- Catch for a quarter-turn key latch that holds a lift-off cover on an instrument trolley.
- Datum: the latch's axis, which is horizontal and square to the cover; depths run inward from the cover's outer face.
- The keeper hangs from a flat steel rail whose underside is 35 mm above the axis.
- Cam: 18 wide with a round end, reaching 33 mm up when locked. Its outer face runs 18 mm deep; it swings in sideways through 90°.
- Latch body: 20 mm across flats, 18 mm deep, so it lies under the keeper.
- With the cam open, the cover has to rise more than 10 mm to leave its hooks.
- Room along the rail: 15 mm to each side of the axis.
- Load: a pull on the locked cover, through the cam. No figure is set.
- Opened for service only, by key. 3,600 a year.

Two needs pull against each other: the cam wants a deep catch, and the cover needs room to rise. At 12 mm high the keeper overlaps the cam by 10 mm. It also leaves 35 − 12 − 10 = 13 mm above the latch body, enough to clear the 10 mm hooks. At 15 mm high only 10 mm would remain, with nothing to spare over the hooks.

It is a 28 x 12 mm plate of 3 mm S235, laser cut and welded under the rail. The width gives the 18 mm cam 5 mm to spare on each side. Each 100 N on the lower edge puts at most 100 × 12 / 42 = 29 MPa into the root.

The weld is laid from the outer face only. The cam's tip passes 35 − 33 = 2 mm under the rail, so a 3 mm bead on the inner face would stop it. A plain fillet on the outer face won't do: a pull on the cover pushes the plate outward and opens the fillet at its root, where a throat of 2 mm takes 100 × 12 / (28 × 2² / 6) = 64 MPa from the same 100 N. So the plate's upper edge is bevelled from outside and welded through its full 3 mm, and the weld takes no more than the plate's 29 MPa. On the inner face the root must stay within 1 mm of the rail, which leaves the cam's tip 1 mm. The weld fills the bevel, so it isn't drawn.

The lower edges have a 1 mm chamfer, milled on, which leads the cam in behind the plate. The keeper is powder coated with the frame, but the cam's track stays bare: the two faces meet without a gap, and a coat would add to the thickness there.

The part in OpenSCAD (millimetres):

```openscad
// Keeper. z = 0 is the rail's underside, 35 mm above the latch's axis;
// x runs through the plate's thickness, and x = 0 lies 16.5 mm deep.

$fn = 96;

KEEPER_W = 28;
KEEPER_H = 12;
KEEPER_T = 3;
KEEPER_LEAD = 1;

chamfered = true;

// A block centred on x and y, with its top at z = 0.
module block(t, w, h) {
    translate([-t / 2, -w / 2, -h])
        cube([t, w, h]);
}

module keeper() {
    lead = chamfered ? KEEPER_LEAD : 0;  // leads the cam in
    hull() {
        block(KEEPER_T, KEEPER_W, KEEPER_H - lead);
        block(KEEPER_T - 2 * lead, KEEPER_W - 2 * lead, KEEPER_H);
    }
}

keeper();
```
